Each air outlet of an orchard sprayer needs a holder on an upright 30 mm square rail. Some outlets are fixed and some tilt, and one holder should suit both.

Datum is the tilt axis, which points fore and aft, and the plane of the rail's rear face. The rail's near side is 45 mm inboard of the axis. On tilting outlets a motor sits in front, its 6 mm flange in the datum plane, with M6 × 12 screws 58 mm above and below the axis. Its 16 mm shaft carries a 110 mm disc that turns 7 mm behind the plane; motor and disc come assembled. Fixed outlets have an 8 mm pad behind, with M6 × 12 screws at the same two places.

The motor's peak is 18 N·m. Number a year: 24.

The gap behind the rail settles the thickness. The disc turns 7 mm back, so a 6 mm plate passes with 1 mm to spare. The motor's screws, 12 mm long, end flush after the flange and the plate.

The plate is S235, laser cut, 114 × 140 mm with 10 mm corners. It covers the rail's full 30 mm for welding and reaches 39 mm past the axis. Because motor and disc arrive as one unit, a plain hole would not let them in. A 20 mm slot therefore runs from the axis to the outer edge, and the 16 mm shaft slides in from the side.

Two M6 threads, 116 mm apart, serve both kinds of outlet. At 18 N·m each screw takes about 155 N. The motor's screws have 6 mm of thread; those of a fixed outlet only 4 mm, which is little but enough for a light nozzle body.

The model, in FreeCAD:

```python
"""Outlet bracket. The tilt axis is Z, which points forward; X points outboard. z = 0 is the plate's rear face, so the rail's rear face, the datum plane, lies at z = 6."""

import FreeCAD as App
import Part
from FreeCAD import Vector

OUTLET_BOLTS = (-58, 58)
OUTLET_PLATE = 6


def bore(d, x, y):
    return Part.makeCylinder(d / 2, 120, Vector(x, y, -60))


def open_slot(width, x_end, z, height):
    """A slot to subtract: round about the origin and running out along +X."""
    r = width / 2
    arc = Part.Arc(Vector(0, r, z), Vector(-r, 0, z), Vector(0, -r, z)).toShape()
    sides = Part.makePolygon([
        Vector(0, -r, z),
        Vector(x_end, -r, z),
        Vector(x_end, r, z),
        Vector(0, r, z),
    ])
    return Part.Face(Part.Wire([arc] + sides.Edges)).extrude(Vector(0, 0, height))


def make_outlet_bracket():
    plate = Part.makeBox(114, 140, OUTLET_PLATE, Vector(-18 - 114 / 2, -140 / 2, 0))
    corners = [e for e in plate.Edges if e.BoundBox.ZLength > OUTLET_PLATE / 2]
    plate = plate.makeFillet(10, corners)
    return plate.cut([bore(6, 0, y) for y in OUTLET_BOLTS] + [open_slot(20, 60, -1, 10)])


result = make_outlet_bracket()
Part.show(result)
```
